This bracket holds one arm drive of a ceiling-hung robot; 75 a year. Datum: the arm's axis, x outward, y up.

- One face takes the gearhead: 110 mm pilot, 145 mm flange, eight M5 screws on 135 mm, the first at 22.5°. Gearhead and motor weigh 12.3 kg.
- The opposite face meets a roof beam, y = 255 to 315, starting at x = -40 and running outward. Its 11 mm holes are at (-25, 298) and (-3, 272), its 8 mm dowel holes at (-25, 272) and (-3, 298).
- The same face meets the edge of a tie plate, y = 45 to 65, with M8 threads at x = -75 and -59 and 5 mm dowel holes at x = -87 and -45, all at y = 55.
- Two 16 mm stop pins stand 95 mm from the axis, 82.1° above and 127.1° below the outward level line.
- An 8 mm hole at (32, -84) takes the pin that the arm is zeroed against.

The roof is at y = 315. The arm's tip, 210 mm out, pulls with up to 810 N.

All the neighbours meet two parallel faces, so a flat plate does the job. I have the outline laser-cut from 20 mm 6061; pilot bore and holes follow on the mill, which holds their positions. A casting would need a pattern for 75 pieces.

The plate narrows to a neck at the roof beam and ends 1 mm short of the roof, so that only the beam seats there. With the arm level, 810 N acts 227 mm from the neck's middle: 184 Nm, or about 16 MPa across the upper screw and dowel holes.

The thickness has room for the 15 mm of thread that the M10 neck screws engage, and gives the pressed stop pins 20 mm of grip. At each dowelled joint, one of the two holes has a shallow counterbore for the collar of a diamond pin, so two close round fits never fight each other. Edges are broken, and the bracket is powder-coated, with the joint faces, the pilot bore and the holes masked.

CAD program (build123d, mm):

```python
"""Motor bracket."""

from collections import namedtuple
from math import asin, cos, degrees, radians, sin
from build123d import *

Bore = namedtuple("Bore", "kind at along d depth through", defaults=(False,))  # kind: drill, sunk, flat, ream or tap
UP = (0, 0, 1)
DOWN = (0, 0, -1)
G18, G14 = 9.73, 13.16  # ISO 228 G1/8 and G1/4
PITCH = {3: 0.5, 4: 0.7, 5: 0.8, 6: 1, 8: 1.25, G18: 0.907, 10: 1.5, 12: 1.75, G14: 1.337}  # ISO 261 coarse
TAP_DRILL = {3: 2.5, 4: 3.3, 5: 4.2, 6: 5, 8: 6.8, G18: 8.8, 10: 8.5, 12: 10.2}
CLEAR = {3: 3.4, 4: 4.5, 5: 5.5, 6: 6.6, 8: 9, 10: 11, 12: 13.5}  # ISO 273 medium
TAP_RUNOUT, REAM_RUNOUT = 3, 1  # pitches past the tap; mm past the reamer
LEAD_IN, MOUTH = 0.5, 0.3  # chamfers on seats and spigots, and on reamed holes
EDGE_BREAK = 0.3  # on cut edges that a hand or a lead meets
COLLAR_SEAT_OVER = 3
COLLAR_SEAT_DEPTH = 1.2


def tight(d):
    """The reamer that grips an m6 dowel."""
    return round(d - (0.02 if d <= 6 else 0.03), 2)


def ream_drill(d):
    return round(d - (0.2 if d <= 13 else 0.5), 1)


def collar_seat(at, along, d):
    return Bore("flat", at, along, d + COLLAR_SEAT_OVER, COLLAR_SEAT_DEPTH)


def ring_of(d, count, first=0):
    return [(d / 2 * cos(radians(first + 360 * k / count)), d / 2 * sin(radians(first + 360 * k / count))) for k in range(count)]


HUB_Z, HUB_R = 1655, 175
ARM_LENGTH = 210
ARM_UP = -40
ARM_DOWN = 85
ROOF_Z = 1970
HEAD_H = ROOF_Z - HUB_Z
BRACKET_T = 20
BRACKET_OUTLINE = [(-45, HEAD_H - 1, 2), (13, HEAD_H - 1, 2), (17, 200, 80), (100, 95, 30), (100, -35, 30), (30, -112, 30), (-58, -112, 30), (-95, -42, 30), (-95, 80, 40)]
NECK_SCREWS, NECK_DOWELS = ((-25, 298), (-3, 272)), ((-25, 272), (-3, 298))
CENTRE_Z = 45
CENTRE_T = 20
CENTRE_SCREW_R, CENTRE_DOWEL_R = (100, 116), (88, 130)
GEAR_PILOT = 110
GEAR_BOLTS = ring_of(135, 8, 22.5)
ARM_HUB_R = 52
ARM_TIP_R = 15
ARM_TAPER = degrees(asin((ARM_HUB_R - ARM_TIP_R) / ARM_LENGTH))
STOP_PIN = 16
BUFFER_D = 40
BUFFER_R = 95
OVERTRAVEL = 3
BUFFER_LEAD = degrees(asin((ARM_HUB_R + BUFFER_D / 2) / BUFFER_R)) - ARM_TAPER + OVERTRAVEL
BUFFERS = [ring_of(2 * BUFFER_R, 1, a)[0] for a in (BUFFER_LEAD - ARM_UP, -BUFFER_LEAD - ARM_DOWN)]
BRACKET_EYE_D, BRACKET_EYES = 8, ((32, -84), (-67, -50), (-7, 142))  # the first takes the pin that the arm is zeroed against
_centre_y = CENTRE_Z + CENTRE_T / 2
BRACKET_HOLES = [
    *(Bore("tap", (x, y, BRACKET_T), DOWN, 5, 12) for x, y in GEAR_BOLTS),
    *(Bore("ream", (x, y, BRACKET_T), DOWN, tight(STOP_PIN), BRACKET_T, True) for x, y in BUFFERS),
    *(Bore("tap", (x, y, BRACKET_T), DOWN, 10, BRACKET_T, True) for x, y in NECK_SCREWS),
    *(Bore("ream", (x, y, BRACKET_T), DOWN, tight(8), BRACKET_T, True) for x, y in NECK_DOWELS),
    *(Bore("drill", (r - HUB_R, _centre_y, BRACKET_T), DOWN, CLEAR[8], BRACKET_T, True) for r in CENTRE_SCREW_R),
    *(Bore("ream", (r - HUB_R, _centre_y, BRACKET_T), DOWN, tight(5), BRACKET_T, True) for r in CENTRE_DOWEL_R),
    *(Bore("drill", (x, y, BRACKET_T), DOWN, BRACKET_EYE_D, BRACKET_T, True) for x, y in BRACKET_EYES),
    collar_seat((*NECK_DOWELS[1], 0), UP, 8),
    collar_seat((CENTRE_DOWEL_R[1] - HUB_R, _centre_y, 0), UP, 5),
]


def disc(d, z0, z1, mode=Mode.ADD, at=(0, 0)):
    with Locations((*at, (z0 + z1) / 2)):
        Cylinder(d / 2, abs(z1 - z0), mode=mode)


def peg(d, at, along, length, mode=Mode.ADD):
    with Locations(Plane(at, z_dir=along)):
        Cylinder(d / 2, length, align=(Align.CENTER, Align.CENTER, Align.MIN), mode=mode)


def slab(sketch, z0, z1, mode=Mode.ADD, plane=Plane.XY):
    extrude(plane.offset(z0) * sketch, z1 - z0, dir=plane.z_dir, mode=mode)


def mouth(d, at, along, size):
    with Locations(Plane(at, z_dir=along)):
        Cone(d / 2 + size, d / 2, size, align=(Align.CENTER, Align.CENTER, Align.MIN), mode=Mode.SUBTRACT)


def drilled(holes):
    for h in holes:
        peg(h.d, h.at, h.along, h.depth, Mode.SUBTRACT)
        if h.kind == "tap" and not h.through:
            peg(TAP_DRILL[h.d], h.at, h.along, h.depth + TAP_RUNOUT * PITCH[h.d], Mode.SUBTRACT)
        if h.kind == "ream" and not h.through:
            peg(ream_drill(h.d) if h.d > 6 else h.d, h.at, h.along, h.depth + REAM_RUNOUT, Mode.SUBTRACT)
        if h.kind in ("ream", "sunk"):
            mouth(h.d, h.at, h.along, MOUTH if h.kind == "ream" else LEAD_IN)


def rounded(corners):
    """A polygon of (x, y, corner radius)."""
    with BuildSketch() as outline:
        Polygon(*[c[:2] for c in corners], align=None)
        for x, y, r in corners:
            if r:
                fillet(outline.vertices().sort_by_distance((x, y, 0))[0], r)
    return outline.sketch


with BuildPart() as part:
    slab(rounded(BRACKET_OUTLINE), 0, BRACKET_T)
    chamfer(part.faces().filter_by(Axis.Z).edges(), EDGE_BREAK)
    disc(GEAR_PILOT, 0, BRACKET_T, Mode.SUBTRACT)
    mouth(GEAR_PILOT, (0, 0, BRACKET_T), DOWN, LEAD_IN)
    drilled(BRACKET_HOLES)
    for x, y in BRACKET_EYES:
        mouth(BRACKET_EYE_D, (x, y, BRACKET_T), DOWN, EDGE_BREAK)
        mouth(BRACKET_EYE_D, (x, y, 0), UP, EDGE_BREAK)

result = part.part
```
